- A cross member in the foot well of a single-seat multirotor. It supports the rear edge of the heel plate and the foot of a guard that the pilot steps on.
- It spans between the inner faces of two lower rails, 20 mm deep, at 205 mm either side of the middle.
- The heel plate, 2 mm thick, lies on its top face, with one 4 mm rivet 131 mm either side of the middle.
- The guard's foot, also 2 mm, lies on the plate. Two M6 bolts hold it, 80 mm either side, each in a welded bush of 10 mm diameter.
- Worst load: the whole 75 kg pilot standing on the guard's edge, 736 N through the two bolts.
- Mud and water get in. Two needed a year.

Each bolt brings 368 N, 125 mm from a rail. With the ends taken as hinged, that is 46 N m. I use 20 × 20 × 2 tube in 6061-T6, as deep as the rails. At the bolt holes it sees about 95 MPa, against about 110 beside the bushes' welds. The real ends are welded to the rails and take part of the bending, so I accept the narrow margin.

The tube is sawn square to 410 mm and drilled in a jig. Each bolt has a 10.2 mm hole in the top wall and a 6.6 mm hole in the bottom one. The bush passes the first and stands on the second, so tightening the bolt does not crush the tube. Two 4.1 mm holes in the top wall take the plate's rivets.

A plain tube could take neither the bushes nor the rivets, so the program drills all six holes. They lie on the tube's centre line: the 10.2 mm and 6.6 mm pairs at 125 and 285 mm from one end, and the 4.1 mm holes at 74 and 336 mm.

CAD program (OpenSCAD, mm):

```openscad
// Apron tube. It lies along z, from its left end at z = 0; its middle is at z = 205. The top wall faces -y, and x points aft.

$fn = 96;

TUBE = [20, 20, 2];
HALF = TUBE[0] / 2;
SIDE_Y = 215;  // middle plane of each side truss
INNER_Y = SIDE_Y - HALF;
FOOT_RIVET_Y = 131;  // either side of the middle
GUARD_BOLT_Y = 80;
RIVET_HOLE = 4.1;
CLEAR = 6.6;  // M6
SLEEVE_D = 10;
SLEEVE_PLAY = 0.2;

width = TUBE[0];
depth = TUBE[1];
wall = TUBE[2];
length = 2 * INNER_Y;
eps = 0.1;

// A hole in the top wall (out = -1) or the bottom wall (out = 1).
module drill(z, out, diameter) {
    translate([0, out * (depth - wall) / 2, z])
        rotate([90, 0, 0])
            cylinder(d = diameter, h = wall + 2 * eps, center = true);
}

// A bolt in a sleeve, which passes the near wall and stands on the inside of the far one.
module bolt(z) {
    drill(z, 1, CLEAR);
    drill(z, -1, SLEEVE_D + SLEEVE_PLAY);
}

module rivet(z) {
    drill(z, -1, RIVET_HOLE);
}

difference() {
    linear_extrude(length)
        difference() {
            square([width, depth], center = true);
            square([width - 2 * wall, depth - 2 * wall], center = true);
        }
    for (side = [-1, 1]) {
        bolt(length / 2 + side * GUARD_BOLT_Y);
        rivet(length / 2 + side * FOOT_RIVET_Y);
    }
}
```
